The hub connects a mower's cutting disc to its motor shaft at 3,000 rpm. Torque is 0.32 N m running and 0.55 N m at peak, in both directions because the motor also brakes. We need 8,000 a year.

Measure downward from the shaft's shoulder, where it steps from 10 to 8 mm. The 8 mm part ends at 13.5 mm and has an M4 thread in its end, for a screw with a 12 mm washer. A 2 × 2 × 10 mm key is centred at 7 mm, sunk 1.2 mm into the shaft.

The plastic disc is 3 mm thick at its centre. Its top lies at 11 mm and is flat out to a 26 mm radius. It has a 16.1 mm centre hole and three 4.4 mm holes on a 15 mm radius for M4 screws from below. The motor housing ends 1 mm above the shoulder. Wet grass gets everywhere.

A round part that must run true is best turned, with bore, pilot and disc seat on one axis. Aluminium 6061-T6 is light, machines quickly and does not rust.

The hub is 14 mm long, half a millimetre more than the shaft below its shoulder. The end washer therefore bears on the hub and draws it against the shoulder, not on the shaft's end. The disc is centred on a 16 mm pilot, 3 mm long, and seats on a flange 40 mm across and 6 mm thick. That flange gives the three M4 screws their length.

The key carries the torque both ways. At 0.55 N m and 4 mm radius it pushes with 138 N. On 0.8 mm of height and 8 mm of straight length that is about 22 MPa, low for this alloy. The keyway, 2 mm wide and 1 mm deep, runs right through so that it can be broached.

CAD program (build123d, mm):

```python
"""Disc hub. It is keyed to the shaft, and drawn against its shoulder by the end screw.

z points up along the shaft's axis, and the shaft's shoulder lies at z = 75.
"""

import math
from build123d import *

DISC_Z = (61, 64)
DISC_SCREW_R = 15
HUB_R, HUB_PILOT, HUB_FLANGE_Z, HUB_TOP = 20, 16, 70, 75
HUB_BORE, KEY, KEYWAYS = 8, (10, 2), (1.2, 1)  # DIN 6885: the key's length and side, and its depths in shaft and hub


def oblong(w, h, r, x=0, y=0):
    return [(x + a * w / 2, y + b * h / 2, r) for a, b in ((1, -1), (1, 1), (-1, 1), (-1, -1))]


def outline(corners, grow=0):
    """A face from corners (u, v, radius) that run counter-clockwise, grown all round."""
    points, stops = [Vector(c[0], c[1]) for c in corners], []
    for a, p, b, (_, _, r) in zip(points[-1:] + points, points, points[1:] + points[:1], corners):
        come, go = (p - a).normalized(), (b - p).normalized()
        turn = math.atan2(come.cross(go).Z, come.dot(go))
        out = Vector(come.Y + go.Y, -come.X - go.X).normalized()
        p += out * (grow / math.cos(turn / 2))
        r = r and max(r + math.copysign(1, turn) * grow, 0.3)
        reach, rise = r * abs(math.tan(turn / 2)), r * (1 / math.cos(turn / 2) - 1)
        stops.append((p - come * reach, p - out * math.copysign(rise, turn), p + go * reach) if r else (p,))
    edges = []
    for stop, following in zip(stops, stops[1:] + stops[:1]):
        if len(stop) > 1:
            edges.append(Edge.make_three_point_arc(*stop))
        edges.append(Edge.make_line(stop[-1], following[0]))
    return Face(Wire(edges))


def stack(corners, levels, on=Plane.XY, ruled=True):
    """An outline lofted through levels (height, growth)."""
    return Solid.make_loft([on.offset(z).location * outline(corners, grow).outer_wire() for z, grow in levels], ruled)


def block(corners, z0, z1, draft=0, grow=0, on=Plane.XY):
    """An outline drawn from z0 to z1; it narrows on its way by the draft."""
    return stack(corners, [(z0, grow), (z1, grow - abs(z1 - z0) * math.tan(math.radians(draft)))], on)


def peg(x, y, z0, z1, d, draft=0, on=Plane.XY):
    """A round boss or hole of diameter d at z0, which narrows toward z1 by the draft."""
    height = abs(z1 - z0)
    foot = Plane(on.from_local_coords((x, y, z0)), x_dir=on.x_dir, z_dir=on.z_dir * math.copysign(1, z1 - z0))
    return Solid.make_cone(d / 2, d / 2 - height * math.tan(math.radians(draft)), height, foot) if draft else Solid.make_cylinder(d / 2, height, foot)


def turned(profile):
    """A body of revolution about z, from corners (r, z) or (r, z, radius)."""
    return Solid.revolve(Plane.XZ * outline([(*p, 0)[:3] for p in profile]), 360, Axis.Z)


def ring_of(count, radius, start=0):
    return [(radius * math.cos(a := math.radians(start + 360 * k / count)), radius * math.sin(a)) for k in range(count)]


(foot, seat), bore = DISC_Z, HUB_BORE / 2
with BuildPart() as hub:
    add(turned([(bore + 0.3, foot), (HUB_PILOT / 2 - 0.5, foot), (HUB_PILOT / 2, foot + 0.5), (HUB_PILOT / 2, seat), (HUB_R, seat), (HUB_R, HUB_FLANGE_Z), (10, HUB_FLANGE_Z),
                (10, HUB_TOP - 0.5), (9.5, HUB_TOP), (bore + 0.3, HUB_TOP), (bore, HUB_TOP - 0.3), (bore, foot + 0.3)]))
    add([peg(x, y, seat, HUB_FLANGE_Z, 4) for x, y in ring_of(3, DISC_SCREW_R, 60)], mode=Mode.SUBTRACT)
    add(block(oblong(2 * KEYWAYS[1], KEY[1], 0, bore), foot, HUB_TOP), mode=Mode.SUBTRACT)

result = hub.part
```
